One side of a flooded underwater instrument box has to carry an ultrasonic pulser and close the box. A folded 3 mm cover forms the rear, top and front: 570 mm deep and 510 high outside, with 4 mm inside bends. The pulser, 4.5 kg and 260 × 160 × 100, lies against the inner face; its M8 threads, 20 deep, are 110 and 330 mm from the box's rear face, and 130 and 250 mm below its top. A 558 mm wide mounting plate at the rear, from which the whole box hangs, butts against this side. Two are needed yearly, for sea water.

The box hangs from its rear, so this plate works as a web that brings the weight of cover and pulser back to the mounting plate. At 6 mm of 5052 it is twice as thick as the cover, which gives the weld to the mounting plate something to hold and keeps the face flat under the pulser.

It is laser-cut, 564 × 507, to drop inside the cover. The two upper corners are rounded to 5 mm, so that they clear the cover's 4 mm bends and the rear, upper and front edges can touch it for welding. The lower edge ends level with the cover.

Four 9 mm holes let M8 × 20 screws in from outside: 6 mm is plate and 14 mm is thread in the pulser. The screws can thus be undone from outside, but a hand must hold the pulser meanwhile: nothing else keeps its 4.5 kg from falling through the open bottom.

The part in CadQuery (millimetres):

```python
"""Box left side. x runs forward from the box's rear face, y up from a line 190 mm below the box's top, and z inward from the outer face."""

import cadquery as cq

STAGE_Z = -150
LANE_DEPTH = 3
CARRIAGE_TOP = 73
BED_T = 30
TOOL_BOX = (570, 570, 510)
TOOL_BOX_TOP = 210
HOOD_T = 3
BOX_SIDE_T = 6
PULSER_HOLES = [(y, z) for y in (-110, 110) for z in (-60, 60)]
CLEAR = {3: 3.4, 4: 4.5, 5: 5.5, 6: 6.6, 8: 9, 10: 11, 12: 13.5, 16: 17.5, 20: 22}

BED_Z = STAGE_Z - LANE_DEPTH + CARRIAGE_TOP
BRACKET_Z = BED_Z + BED_T - LANE_DEPTH + CARRIAGE_TOP

(_, depth, height), top = TOOL_BOX, TOOL_BOX_TOP - BRACKET_Z

PULSER_AT = (220, 0)

result = (
    cq.Workplane("XY")
    .moveTo(HOOD_T, top - height)
    .rect(depth - 2 * HOOD_T, height - HOOD_T, centered=False)
    .extrude(BOX_SIDE_T)
    .edges("|Z and >Y")
    .fillet(5)
    .faces(">Z")
    .workplane(origin=(0, 0, 0))
    .pushPoints([(PULSER_AT[0] + y, PULSER_AT[1] + z) for y, z in PULSER_HOLES])
    .hole(CLEAR[8])
)
```
